We need the right-hand outer shell of a survey aircraft's fuselage, 200 a year. Datum: the nose on the centre plane, y aft, z up from the floor.

It meets the left shell on the centre plane, where 24 mm joining strips lap the seam inside. It ends at y = 870 in a tail joint 76 mm wide and 85 high. The nose is open for a pitot probe's cone, whose shank is 7.5 mm thick and whose 14 mm flange covers the edge. The wing butts at x = 115 from the centre, with its chord from y = 410 to 698 at z = 206 and 36 mm thick; a latch there needs 27 x 50 mm, centred on that seam at y = 552. Hatch rims run from (y, z) = (112, 180) to (392, 222) and (497, 240) to (745, 226) on top, and (520, 100) to (680, 112) below. A button, a lamp and two screws sit on the top's centre line at y = 460, 478, 425 and 854. They need holes of 17, 12, 2.8 and 11.2 mm; collars on the parts behind stand in all but the 2.8 mm one. A leg beam comes out at y = 142.5, z = 102.5, through 25 x 22 mm tilted 18°.

Bonded frames take the landing loads. It lives in sun and rain, from -10 to 45 °C.

The shell is large, thin and doubly curved, and has to stand sunlight, so I form it from ASA sheet in a hollow tool. The tool gives the outside its shape and surface. The wall is 1.1 mm as formed; the frames behind it do the heavy work.

A vertical seam leaves the whole wing root in one piece. The top and bottom lean slightly from the seam so that the shell leaves the tool. I stop the edge 0.09 mm short of the centre plane, which is half the glue line.

The wing root blends into the side with a fillet. Its rear corner, beyond x = 97 and y = 682, gets too thin to form in sheet, so I cut it away and leave it to the rib behind.

Hatch openings, latch notch and leg opening are all routed after forming. Holes on the centre line, for a button, a lamp and two screws, are cut half in each shell.

The part in CadQuery (millimetres):

```python
"""Right pod half."""

import math
import cadquery as cq

SIDES = (1, -1)  # upper, lower
FAR = 1500
POD_WALL = 1.1
DRAFT = 0.02  # slope of the top and bottom, from the centre seam
JOINT_LINE = 0.09  # half the glue line between two halves
POD = ((0, 7, 141, 148, 155, 0.55, 0.55), (8, 23, 127, 148, 168, 0.55, 0.55), (30, 47, 113, 149, 188, 0.56, 0.57),
       (80, 76, 96, 152, 216, 0.58, 0.62), (160, 93, 82, 157, 244, 0.61, 0.68), (280, 97, 77, 163, 257, 0.64, 0.7),
       (430, 97, 78, 171, 254, 0.66, 0.7), (560, 97, 85, 179, 249, 0.66, 0.7), (680, 92, 98, 184, 243, 0.66, 0.68),
       (760, 71, 114, 186, 237, 0.64, 0.62), (830, 46, 133, 186, 231, 0.6, 0.58), (870, 38, 142, 185, 227, 0.58, 0.58))
TAIL_SEAM = POD[-1][0]
ROOT_X = 115
WING_Z = 206
STUB = ((55, 392, 742, 64, -2.4, 11), (65, 392, 740, 62, -1.7, 10.5), (75, 392, 732, 57, -0.3, 8.5), (85, 396, 718, 50, 2.1, 5.5), (95, 403, 707, 42, 5.1, 2.9),
        (105, 408, 701, 37.4, 6.7, 1.2), (ROOT_X, 410, 698, 36, 7, 0.4), (ROOT_X + 10, 411, 696, 35.3, 7, 0.3))  # the wing root's fillet on the pod
STUB_CORNER = (97, 682)  # beyond this x and y the fillet is too thin for a formed sheet, and the pod rib's tail makes it
# hatches: front, rear, up
FRONT_HATCH = ((112, 180), (392, 222), 1)
CENTRE_HATCH = ((497, 240), (745, 226), 1)
BELLY_HATCH = ((520, 100), (680, 112), -1)
HATCH_CORNER = 10
DECK_SCREW_Y, BUTTON_Y, BUTTON_D, LAMP_Y, LAMP_D = 425, 460, 12, 478, 8
LEG_ROOT = cq.Vector(75, 145, 110)
LEG_FOOT = cq.Vector(170, 110, 5)
LEG_LENGTH = round((LEG_FOOT - LEG_ROOT).Length)
BRIDGE_BOTTOM = -18.5
LEG_OPENING, LEG_OPENING_R = (25, 22), 4  # in the pod's skin, seen along x
LATCH_Y = 552
LATCH_Z = 230.5
LATCH_LENGTH = 48
LATCH_W = 13
TAIL_LOCK_Y = 854


def row(rows, x):
    """The row at x, on curves that pass through the given rows and never overshoot them."""
    k = max(min(sum(r[0] <= x for r in rows), len(rows) - 1) - 1, 0)
    rate = lambda i: [(b - a) / (rows[i + 1][0] - rows[i][0]) for a, b in zip(rows[i], rows[i + 1])]
    lean = lambda i: rate(0) if i == 0 else rate(i - 1) if i == len(rows) - 1 else [2 * p * q / (p + q) if p * q > 0 else 0 for p, q in zip(rate(i - 1), rate(i))]
    h = rows[k + 1][0] - rows[k][0]
    t = (x - rows[k][0]) / h
    return [(1 + 2 * t) * (1 - t) ** 2 * a + t * (1 - t) ** 2 * h * p + t * t * (3 - 2 * t) * b + t * t * (t - 1) * h * q
            for a, b, p, q in zip(rows[k], rows[k + 1], lean(k), lean(k + 1))]


def slopes(rows, x):
    return [(b - a) * 10 for a, b in zip(row(rows, x - 0.05), row(rows, x + 0.05))]


def stations(rows, start, end, count):
    """Places for a loft's sections: count to each pair of rows, the same for every length that is cut from them."""
    spots = [(p[0] + (q[0] - p[0]) * k / count, 0.4 * (q[0] - p[0]) / count) for p, q in zip(rows, rows[1:]) for k in range(count)]
    inner = [y for y, room in spots if start + room < y < end - room]
    return [start, *(inner if len(inner) > 1 else [start + (end - start) * k / 3 for k in (1, 2)]), end]


def lines(*points):
    return [cq.Edge.makeLine(cq.Vector(*a), cq.Vector(*b)) for a, b in zip(points, points[1:])]


def hull_row(rows, y, inset=0.0):
    """Half width, bottom, widest line, top and fullness above and below of the pod, inset under its skin."""
    (_, half, bottom, mid, top, above, below), lean = row(rows, y), slopes(rows, y)
    return half - inset * math.hypot(1, lean[1]), bottom + inset * math.hypot(1, lean[2]), mid, top - inset * math.hypot(1, lean[4]), above, below


def quarters(half, bottom, mid, top, above, below):
    """The poles of the left half's two curves, from the top round to the bottom."""
    return [[(0, top), (above * half, top - DRAFT * above * half), (half, mid + above * (top - mid)), (half, mid)],
            [(half, mid), (half, mid - below * (mid - bottom)), (below * half, bottom + DRAFT * below * half), (0, bottom)]]


def hull_section(rows, y, inset, past):
    left = quarters(*hull_row(rows, y, inset))
    edges = [cq.Edge.makeBezier([cq.Vector(x, y, z) for x, z in poles]) for poles in left]
    top, bottom = left[0][0][1], left[1][-1][1]
    return cq.Wire.assembleEdges(edges + lines((0, y, bottom), *([(-past, y, bottom), (-past, y, top)] if past else []), (0, y, top)))


def hull(rows, start, end, inset=0.0, past=0.0):
    """The pod's left half from start to end, reaching past the centre plane by past."""
    return cq.Solid.makeLoft([hull_section(rows, y, inset, past) for y in stations(rows, start, end, 7)])


def ball(rows, x, radius):
    """Slices of a ball that rolls under the skin at station x, each with the row that it lies in."""
    return [(row(rows, x + radius * math.sin(a)), radius * math.cos(a)) for a in (k * math.pi / 16 for k in range(-8, 9))]


def foil_height(rows, x, y, side, inset=0.0):
    """How far the upper (1) or lower (-1) surface lies from the chord plane, inset under the skin. The thickness is that of a NACA four-digit section; the camber line is its own."""
    def outside(at, _, lead, trail, thick, camber, edge):
        u = max((at - lead) / (trail - lead), 0)
        return thick * (1.4845 * u ** 0.5 - 0.63 * u - 1.758 * u ** 2 + 1.4215 * u ** 3 - 0.518 * u ** 4) + side * camber * 4 * u * (1 - u) * (1.3 - 0.6 * u) + edge * u

    if not inset:
        return outside(y, *row(rows, x))
    return min(outside(y - r * math.sin(a), *section) - r * math.cos(a) for section, r in ball(rows, x, inset) for a in (k * math.pi / 32 for k in range(-6, 17)))


def foil_span(rows, x, inset, least):
    """The section's front and rear end, inset under the skin, where it ends where it is as thick as least."""
    trail = row(rows, x)[2] - inset
    lead = max(section[1] + r for section, r in ball(rows, x, inset))
    if inset:
        low = (lead + trail) / 2
        for _ in range(20):
            y = (low + trail) / 2
            low, trail = (y, trail) if foil_height(rows, x, y, 1, inset) + foil_height(rows, x, y, -1, inset) > least else (low, y)
    return lead, trail


def foil_curve(rows, x, side, inset, lead, trail):
    spots = [lead + (trail - lead) * (k / 12) ** 2 for k in range(1, 13)]
    points = [cq.Vector(x, lead, 0)] + [cq.Vector(x, y, side * foil_height(rows, x, y, side, inset)) for y in spots]
    return cq.Edge.makeSpline(points, parameters=[float(k) for k in range(13)])


def foil_section(rows, x, inset):
    lead, trail = foil_span(rows, x, inset, 1.8)
    upper, lower = (foil_curve(rows, x, s, inset, lead, trail) for s in SIDES)
    a, b = upper.endPoint(), lower.endPoint()
    tip = cq.Edge.makeThreePointArc(a, (a + b) * 0.5 + cq.Vector(0, 0.3 * (a.z - b.z), 0), b)
    return cq.Wire.assembleEdges([upper, tip, lower])


def foil(rows, start, end, inset=0.0):
    """A wing from station start to end."""
    return cq.Solid.makeLoft([foil_section(rows, x, inset) for x in stations(rows, start, end, 3)])


def turn(axis, angle):
    return cq.Location(cq.Vector(0, 0, 0), cq.Vector(*axis), angle)


def hatch_pitch(hatch):
    (y0, z0), (y1, z1), _ = hatch
    return turn((1, 0, 0), math.degrees(math.atan2(z1 - z0, y1 - y0)))


def hatch_at(hatch):
    """y runs aft along the hatch's rim, z out of the pod."""
    (y0, z0), _, up = hatch
    return cq.Location(cq.Vector(0, y0, z0)) * hatch_pitch(hatch) * turn((0, 1, 0), 90 - 90 * up)


LEG_WAY = (LEG_FOOT - LEG_ROOT).normalized()
LEG_TOP = LEG_FOOT - LEG_WAY * LEG_LENGTH
BRIDGE_PLANE = cq.Plane(origin=(0, LEG_TOP.y, LEG_TOP.z), xDir=(1, 0, 0), normal=LEG_WAY.cross(cq.Vector(1, 0, 0)))  # in the plane of both legs
LEG_OPENING_AT = cq.Location(BRIDGE_PLANE) * cq.Location(cq.Vector(0, BRIDGE_BOTTOM - 0.5 + LEG_OPENING[1] / 2, 0))
DECK_PITCH = hatch_pitch(CENTRE_HATCH)
POD_NOTCH_AT = cq.Location(cq.Vector(ROOT_X, LATCH_Y, LATCH_Z)) * DECK_PITCH


def hatch_room(hatch):
    """The opening that the hatch fills, in the hatch's own axes."""
    length = math.dist(hatch[0], hatch[1])
    return (
        cq.Workplane("XY")
        .box(2 * (ROOT_X - 10), length, 200)
        .edges("|X")
        .fillet(HATCH_CORNER)
        .translate((0, length / 2, 100))
    )


def latch_notch():
    return cq.Workplane("XY").box(2 * LATCH_W + 1, LATCH_LENGTH + 2, 24).edges("|Z").fillet(3.5)


def pod_half(inset=0.0, past=0.0, over=0.0):
    """The left half's body with its wing root; over carries it on past its open ends."""
    body = hull(POD, -0.3 if inset else 0, TAIL_SEAM + over, inset, past)
    root = foil(STUB, STUB[0][0], ROOT_X + over, inset).translate(cq.Vector(0, 0, WING_Z))
    return cq.Workplane(obj=body).union(cq.Workplane(obj=root))


def pod_holes():
    """Round holes in the left half, as (place, diameter)."""
    return [(cq.Location(cq.Vector(0, y, hull_row(POD, y)[3])) * DECK_PITCH, d)
            for y, d in ((DECK_SCREW_Y, 2.8), (BUTTON_Y, BUTTON_D + 5), (LAMP_Y, LAMP_D + 4), (TAIL_LOCK_Y, 11.2))]


def leg_opening():
    """Where the leg bridge's end comes through the skin."""
    return cq.Workplane("XY").box(2 * ROOT_X, LEG_OPENING[1], LEG_OPENING[0]).edges("|X").fillet(LEG_OPENING_R)


def placed(tool, at):
    return cq.Workplane(obj=tool.val().moved(at))


def make_left_pod_half():
    part = pod_half().cut(pod_half(POD_WALL, 1, 1))
    part = part.cut(
        cq.Workplane("XY")
        .box(FAR + JOINT_LINE, 2 * FAR, 2 * FAR, centered=(False, True, True))
        .translate((-FAR, 0, 0))
    )
    for hatch in (FRONT_HATCH, CENTRE_HATCH, BELLY_HATCH):
        part = part.cut(placed(hatch_room(hatch), hatch_at(hatch)))
    for place, d in pod_holes():
        part = part.cut(placed(cq.Workplane("XY").cylinder(16, d / 2), place))
    part = part.cut(placed(latch_notch(), POD_NOTCH_AT))
    part = part.cut(placed(leg_opening(), LEG_OPENING_AT))
    return part.cut(
        cq.Workplane("XY")
        .box(FAR - STUB_CORNER[0], FAR - STUB_CORNER[1], 2 * FAR, centered=(False, False, True))
        .translate((*STUB_CORNER, 0))
    )


result = make_left_pod_half().mirror("YZ")
```
